The drone's two outer rotor arms swing back 95 degrees for transport. Design the fixed half of the hinge, 200 a year, usable on either side of the aircraft.

The datum is the arm's axis at the joint face. Your half ends in a fixed root tube, 32 mm outside with a 28 mm bore 37 mm deep, whose end is 13 mm behind the face. Two spring pins, 3 mm across and 4 mm long, sit 14 mm inside that end, one fore and one aft, flush with the tube's outside; the wires pass between them.

The moving half has a tongue 13.9 mm thick on an upright 6 mm pin, 25 mm behind the axis. Its nose is rounded to 7 mm about the pin, and its flat back lies 7 mm behind the pin. A bronze bush, 8.96 mm across, presses on the tongue from one side. An M6 lock screw enters 26 mm ahead of the axis and pulls with 2.1 kN. Motor wires need an 18 mm passage. The rotor lifts 80 N, 330 mm outboard of the face.

Lift makes 80 x 0.343 = 27 N m where the hinge enters its root. I mill the fork from 7075 because that moment, the lock's thread and two thin eyes all meet in one small part.

A hollow plug, 27.85 mm outside, 24 mm inside and 26 mm long, is bonded into the root and pinned through its wall fore and aft. The moment stresses it to about 29 MPa. The 13 mm flange is tapped right through for the M6, which uses 8 mm of it, and a 20 mm bore through it passes the wires.

Behind the axis, two eyes of 7 mm radius hold the pin, with a 14 mm slot between them for the tongue. One eye is opened to 9 mm for the bush. The slot is 7.6 mm deep from the joint face, set so that its edge stops the arm at 95 degrees. Turned over, the same fork fits the other side.

The part in CadQuery (millimetres):

```python
"""Fold fork."""

import math
import cadquery as cq

BOND = 0.15  # glue gap, on the diameter
LEAD_IN = 0.5
PIN_D = 3
PIN_EDGE = 14
FOLD = 95
FOLD_PIN_Y, FOLD_PIN_D, FOLD_EYE, FORK_H, TONGUE_H = 25, 6, 7, 30, 14
FOLD_FLANGE, FOLD_D, FOLD_BORE = 13, 33, 20
FOLD_BUSH_D = 9
FORK_PLUG = 26
FORK_PLUG_D = 28
LOCK_Y = -26

FOLD_RELIEF = FOLD_EYE * math.tan(math.radians(FOLD / 2))  # the reliefs' edges meet when the arm is folded
FOLD_SLOT_Y = 12
FOLD_CORNER = 3.1


def fold_half(way):
    """Flange and eye of a half of the fold. The arm lies along x, the halves meet at x = 0, and this one reaches toward way."""
    rear = FOLD_PIN_Y + FOLD_EYE
    large, small = FOLD_D / 2, FOLD_EYE

    # tangents from the flange circle to the small circle at LOCK_Y
    sin = (large - small) / -LOCK_Y
    cos = math.sqrt(1 - sin * sin)

    # where the flange circle meets the slopes toward the eye
    slope = (large - FORK_H / 2) / large
    meet_y = 2 * slope * large / (1 + slope * slope)
    meet_z = large - slope * meet_y

    part = (
        cq.Workplane("YZ")
        .moveTo(rear, -FORK_H / 2)
        .lineTo(rear, FORK_H / 2)
        .lineTo(large, FORK_H / 2)
        .lineTo(meet_y, meet_z)
        .threePointArc((0, large), (-large * sin, large * cos))
        .lineTo(LOCK_Y - small * sin, small * cos)
        .threePointArc((LOCK_Y - small, 0), (LOCK_Y - small * sin, -small * cos))
        .lineTo(-large * sin, -large * cos)
        .threePointArc((0, -large), (meet_y, -meet_z))
        .lineTo(large, -FORK_H / 2)
        .close()
        .moveTo(0, 0)
        .circle(FOLD_BORE / 2)
        .extrude(FOLD_FLANGE, both=True)
    )
    plan = (
        cq.Workplane("XY")
        .moveTo(0, rear)
        .threePointArc((FOLD_EYE, FOLD_PIN_Y), (0, FOLD_PIN_Y - FOLD_EYE))
        .lineTo(0, rear - 80)
        .lineTo(way * FOLD_FLANGE, rear - 80)
        .lineTo(way * FOLD_FLANGE, rear)
        .close()
        .extrude(FOLD_D, both=True)
        .edges(cq.selectors.NearestToPointSelector((0, FOLD_PIN_Y - FOLD_EYE, 0)))
        .fillet(FOLD_CORNER)
    )
    pin = cq.Workplane("XY").center(0, FOLD_PIN_Y).circle(FOLD_PIN_D / 2).extrude(FORK_H, both=True)
    return part.intersect(plan).cut(pin)


slot = (
    cq.Workplane("YZ", origin=(-FOLD_RELIEF, 0, 0))
    .center(FOLD_SLOT_Y + 15, 0)
    .rect(30, TONGUE_H)
    .extrude(2 * FOLD_FLANGE)
    .edges("|X")
    .fillet(FOLD_CORNER)
)
plug_end = cq.Workplane("YZ", origin=(-FOLD_FLANGE - FORK_PLUG, 0, 0))
plug = (
    plug_end.circle((FORK_PLUG_D - BOND) / 2)
    .extrude(FORK_PLUG)
    .faces("<X")
    .edges()
    .chamfer(LEAD_IN)
)
plug_bore = (
    cq.Workplane("YZ", origin=(-FOLD_FLANGE - FORK_PLUG, 0, 0))
    .circle((FORK_PLUG_D - 4) / 2)
    .extrude(FORK_PLUG + 2)
)
lock_hole = cq.Workplane("YZ", origin=(-FOLD_FLANGE, LOCK_Y, 0)).circle(6 / 2).extrude(FOLD_FLANGE)
bush_hole = cq.Workplane("XY", origin=(0, FOLD_PIN_Y, 0)).circle(FOLD_BUSH_D / 2).extrude(FORK_H)
pin_holes = (
    cq.Workplane("XZ", origin=(-FOLD_FLANGE - PIN_EDGE, 0, 0))
    .circle(PIN_D / 2)
    .extrude(FOLD_D, both=True)
)

fork = (
    fold_half(-1)
    .cut(slot)
    .union(plug)
    .cut(plug_bore)
    .cut(lock_hole)
    .cut(bush_hole)
    .cut(pin_holes)
)

result = fork
```
